In our robot's wrist a bought reducer swings the hand. Your part joins the two. Heights start at the reducer's output face and run towards the hand.

Reducer: the output is a Ø97 pilot with twelve M5 threads on Ø72. A Ø44 tube spins in its middle and stands 1 mm proud. The fixed housing round it is Ø115 and ends at -3.5 mm. Its Ø147 flange lies at -14 mm, with M5 screw heads on Ø132 that reach up to -9 mm.

Hand: a flat face at +8 mm with a Ø92 bore, 6 mm deep. Eight M6 screws come from the hand's side on Ø132, at ±68°, ±98°, ±128° and ±162° from the way the tool points. They reach 12 mm past the face.

It passes 333 N m at peak and 144 N m of tilting at rest. Grinding dust must not get easily at the turning gap. A zero mark should be visible from the side. Quantity: 400 a year.

Two different pilots and two screw circles have to meet within 8 mm of height. The disc is turned from 6061-T6 bar, then drilled and tapped on the mill. It is light and still takes M6 screws 12 mm deep.

On the reducer's side a recess of Ø97.04, 2.5 mm deep, centres it on the output. The twelve M5 screws go in from the hand's side. A ring of Ø91.96, 3 mm proud, centres the hand. It is bored out to Ø84, so that the M5 heads fit inside it.

Further out the disc thickens to 15.5 mm for the M6 threads. Its face there stays 1.5 mm clear of the flange's screw heads. A thin rim, Ø149 outside, reaches past those heads to 1 mm from the flange and shields the gap from dust.

A Ø48 hole clears the spinning tube by 2 mm all round. The zero mark is a Ø2.5 dimple in the rim.

CAD program (OpenSCAD, mm):

```openscad
/*
J5 output disc. J5 is the axis that the hand swings about, J6 the one that the tool turns about.

z starts at J6 and runs towards the reducer, against the brief's heights: the hand's face is at z = 25,
the reducer's output face at z = 33. x is the way the tool points.
*/

$fn = 96;

WRIST_OFFSET = 140;  // forearm's axis to J6, along J5
STOCK = 3;  // how far the holes' cutting solids reach out of the metal
FIT = 0.04;  // clearance of both pilots, on diameter: added to the recess, taken off the ring
LEAD = 0.5;  // lead-in chamfers
CLEAR_5 = 5.5;  // ISO 273, medium
DRILL_POINT = 140;

// strain wave reducer
WAVE_OUTPUT_D = 97;
WAVE_OUTPUT_Z = 25;
WAVE_OUTPUT_BOLT_R = 36;
WAVE_SHAFT_D = 44;
WAVE_PILOT = 2.5;

J5_RIM_R = 74;
J5_SEAT = -82;
J5_SPLIT = 25;
J5_PILOT = [92, 3];  // diameter, height
HAND_R = 66;
HAND_ANGLES = [68, 98, 128, 162];  // on both sides of x

SHAFT_ROOM = WAVE_SHAFT_D / 2 + 2;
J5_OUTPUT = J5_SEAT - WAVE_OUTPUT_Z + WRIST_OFFSET;  // above J6

module disc_profile() {
    ring_inner = (J5_PILOT[0] - 8) / 2;
    ring_outer = (J5_PILOT[0] - FIT) / 2;
    ring_end = J5_SPLIT - J5_PILOT[1];
    rim_outer = J5_RIM_R + 0.5;
    rim_inner = J5_RIM_R - 2.5;
    rim_top = J5_OUTPUT + 13;
    step_r = 59;
    step_top = J5_OUTPUT + 7.5;
    recess_r = (WAVE_OUTPUT_D + FIT) / 2;
    recess_top = J5_OUTPUT + WAVE_PILOT;

    polygon([
        // hand's face and its pilot ring
        [SHAFT_ROOM, J5_SPLIT + LEAD], [SHAFT_ROOM + LEAD, J5_SPLIT],
        [ring_inner, J5_SPLIT],
        [ring_inner, ring_end + LEAD], [ring_inner + LEAD, ring_end],
        [ring_outer - LEAD, ring_end], [ring_outer, ring_end + LEAD],
        [ring_outer, J5_SPLIT],
        // rim
        [rim_outer - LEAD, J5_SPLIT], [rim_outer, J5_SPLIT + LEAD],
        [rim_outer, rim_top - LEAD], [rim_outer - LEAD, rim_top],
        [rim_inner + LEAD, rim_top], [rim_inner, rim_top - LEAD],
        [rim_inner, step_top],
        // steps down to the reducer's output face
        [step_r + LEAD, step_top], [step_r, step_top - LEAD],
        [step_r, recess_top],
        [recess_r + LEAD, recess_top], [recess_r, recess_top - LEAD],
        [recess_r, J5_OUTPUT],
        [SHAFT_ROOM + LEAD, J5_OUTPUT], [SHAFT_ROOM, J5_OUTPUT - LEAD]
    ]);
}

module screw_holes() {
    for (k = [0 : 11])
        rotate(k * 360 / 12)
            translate([WAVE_OUTPUT_BOLT_R, 0, J5_SPLIT - STOCK])
                cylinder(d = CLEAR_5, h = STOCK + J5_OUTPUT - J5_SPLIT + 0.5);
}

// M6, right through the disc
module body_threads() {
    for (hand = [1, -1], a = HAND_ANGLES)
        rotate(hand * a)
            translate([HAND_R, 0, J5_SPLIT - STOCK])
                cylinder(d = 6, h = STOCK + 18);
}

// Two of these face each other across a joint at its zero; the encoder's own turn gives the rest.
module zero_mark(radius, height, d = 2.5, depth = 1.5) {
    point = d / 2 / tan(DRILL_POINT / 2);
    translate([0, radius, height])
        rotate([-90, 0, 0])
            rotate_extrude()
                polygon([[0, STOCK], [0, -depth - point], [d / 2, -depth], [d / 2, STOCK]]);
}

difference() {
    rotate_extrude($fn = 360) disc_profile();
    screw_holes();
    body_threads();
    zero_mark(J5_RIM_R + 0.5, J5_OUTPUT + 4);
}
```
